Under the front edge of a spin coater's top plate runs a cross-member. It carries the plate, and backs the rubber strip that seals the seam in front of it.

- Datum: x right and y back from the spindle axis, z up from the bench.
- Deck's side walls: steel, inner faces at x ±188.8.
- Top plate: underside at z 315, front edge at y −161. M4 screws come down at (±160, −137).
- Seam strip: lies at z 315 from y −165.4 to −160.4, over the full width, and is pressed down by the sheet in front.
- Deck screws: at (±176, −139), near z 270. Screw, 9 mm washer and key must reach them from above.
- Bowl: outer radius 124.8 about the axis, hanging past this part.
- In front, room ends at y −177.
- Load: 60 N at mid-span, from the plate, bowl and lid and a hand on the lid.
- Solvent may drip on it; 15 to 35 °C.
- 150 a year.

A beam 378 mm long has to fit in the 52 mm in front of the bowl and offer a flat top. I fold a channel from 2 mm DC01, open below, and weld its ends to the deck's steel sides.

- **Top:** 42 mm wide, from y −169 to −127. It passes under the seam and supports the whole rubber strip, and its back face clears the bowl by 2.2 mm.
- **Legs:** 30 mm deep at the back and 14 in front. Taken as resting on its ends, the beam sees 60 × 378 / 4 = 5,670 N mm. The back leg alone would carry that at 5,670 / (2 × 30² / 6) = 19 MPa, far below yield.
- **Plate screws:** two 5.4 mm holes take M4 clinch nuts, so the screws are turned from above with no spanner below.
- **Access:** two 9.5 mm holes stand over the deck screws, and let the 9 mm washers through.

Laser and two folds need no special tool. The rail is powder-coated with the deck.

The part in CadQuery (millimetres):

```python
"""Front rail. A channel across the deck, welded at both ends: it carries the top plate.

Here z = 0 is its top, and its front looks to +y: half a turn about z, then a lift of 315, put it in its place on the spindle's datum.
"""

import cadquery as cq


def both_sides(x, y):
    """A place on the right, then its mirror image."""
    return [(x, y), (-x, y)]


CLINCH_HOLE = {3: 4.2, 4: 5.4}
WIDTH = 380
SHEET, BEND_R = 1.2, 1.2
WALL_X = WIDTH / 2 - SHEET
RAIL_Y = 127
RAIL_T = 2
RAIL_LIP = 30
RAIL_LAP = 14
RAIL_SCREW_Y, KEY_HOLE = 139, 9.5  # a key reaches the deck screws through the rails
FRONT_RAIL_Y = 169
DECK_SCREW_X = 176
TOP_SCREW = (160, 137)  # under the lid's corners


def bar(y0, y1, z0, z1):
    """A bar over the whole length of the rail."""
    return cq.Workplane("XY", origin=(0, y0, z0)).box(
        2 * WALL_X, y1 - y0, z1 - z0, centered=(True, False, False)
    )


outside = bar(RAIL_Y, FRONT_RAIL_Y, -RAIL_LIP, 0).edges("|X and >Z").fillet(BEND_R + RAIL_T)
inside = (
    bar(RAIL_Y + RAIL_T, FRONT_RAIL_Y - RAIL_T, -RAIL_LIP, -RAIL_T)
    .edges("|X and >Z")
    .fillet(BEND_R)
)
below_lap = bar(FRONT_RAIL_Y - RAIL_T, FRONT_RAIL_Y, -RAIL_LIP, -RAIL_LAP)

result = (
    outside.cut(inside)
    .cut(below_lap)
    .copyWorkplane(cq.Workplane("XY"))
    .pushPoints(both_sides(*TOP_SCREW))
    .hole(CLINCH_HOLE[4], RAIL_T)
    .copyWorkplane(cq.Workplane("XY"))
    .pushPoints(both_sides(DECK_SCREW_X, RAIL_SCREW_Y))
    .hole(KEY_HOLE, RAIL_T)
)
```
